In a tap's diverter, a knob outside slides a small ceramic disc inside. This part links them through a sealed shell. Heights run outward from the outer end of the disc's spring, as fitted.

- Disc: back face at −3.4 mm, with a hole 3.6 mm wide and 2.4 mm deep, 4.4 mm off the axis. Spring between: 3.9 mm inside diameter.
- Shell: room 16.4 mm wide up to 2.7 mm, then an 8 mm bore to 14.1 mm. A 13 × 8.2 × 1 mm thrust washer lies on the step.
- Knob: 8.06 mm bore with a flat 3.06 mm off the axis, from 17.5 to 24 mm; held by an M4 screw. Seen from the knob, the disc's hole lies 150° anticlockwise of the flat.
- Turns 60° each way; the disc resists with about 10 N.
- Water at 25 bar proof pushes outward with 126 N; none may reach the knob.
- 30,000 a year.

Everything but the crank pin and the flat shares one axis, so the spindle is turned from CW617N brass bar and then milled. It is hidden and stays unplated.

A head 15.8 mm wide and 1.7 mm thick bears on the thrust washer and takes the 126 N. The 3.5 mm crank pin is milled from the same bar. It is 5.4 mm long: 3.4 mm through the spring and 2 mm into the disc.

The 7.94 mm shaft has two grooves with 5.6 mm roots. In the 8 mm bore they squeeze 1.5 mm O-rings by 20%. A third groove, just outside the shell, takes a clip with 0.2 mm of play, so spindle and shell stay together on the bench.

The flat for the knob is 7.5 mm long and 3 mm off the axis. The M4 hole behind it is 6.5 mm deep and leaves 1 mm of brass under the flat.

The model, in build123d:

```python
"""Spindle."""

from math import cos, radians, sin
from build123d import *

def polar(radius, *angles):
    return [(radius * cos(radians(a)), radius * sin(radians(a))) for a in angles]


CRANK_R = 4.4
CRANK_ANGLE = 240
CRANK_AT = *polar(CRANK_R, CRANK_ANGLE)
SPRING_L = 3.4
SPINDLE_D = 7.94
SPINDLE_L = 24
HEAD_D = 15.8
HEAD_T = 1.7
CRANK_D, CRANK_L, FLAT_Y, FLAT_L, SCREW_DEPTH = 3.5, SPRING_L + 2, 3, 7.5, 6.5
SPINDLE_OUT = [(HEAD_D, 0), (HEAD_D, HEAD_T), (SPINDLE_D, HEAD_T), (SPINDLE_D, SPINDLE_L - 0.4), (SPINDLE_D - 0.8, SPINDLE_L)]
SPINDLE_GROOVES, CLIP_GROOVE = [(5.6, z, 2) for z in (4.7, 9.2)], (5, 14.3, 0.75)
DOWN = (Align.CENTER, Align.CENTER, Align.MAX)
CUT = Mode.SUBTRACT


def band(inner, outer, start, width):
    """Half section of a plain ring."""
    return profile([(outer, start), (outer, start + width)], inner)


def profile(outside, bore=0):
    """Half section of a round piece from (diameter, z) corners; the bore is such a list or one diameter."""
    bore = bore if isinstance(bore, list) else [(bore, outside[0][1]), (bore, outside[-1][1])]
    return Face(Wire.make_polygon([(d / 2, 0, z) for d, z in outside + bore[::-1]]))


def turned(outside, bore=0, grooves=()):
    with BuildPart() as p:
        revolve(profile(outside, bore))
        for root, start, width in grooves:
            revolve(band(root, max(outside)[0] + 1, start, width), mode=CUT)
    return p.part


floor = SPINDLE_L - SCREW_DEPTH
with BuildPart() as p:
    add(turned(SPINDLE_OUT, grooves=[*SPINDLE_GROOVES, CLIP_GROOVE]))
    with Locations(CRANK_AT):  # crank that carries the moving disc
        Cylinder(CRANK_D / 2, CRANK_L, align=DOWN)
    with Locations((0, FLAT_Y + 1, SPINDLE_L)):
        Box(8, 2, FLAT_L, align=DOWN, mode=CUT)
    add(turned([(3.3, floor - 1.5), (3.3, floor), (4, floor), (4, SPINDLE_L)]), mode=CUT)  # M4

result = p.part
```
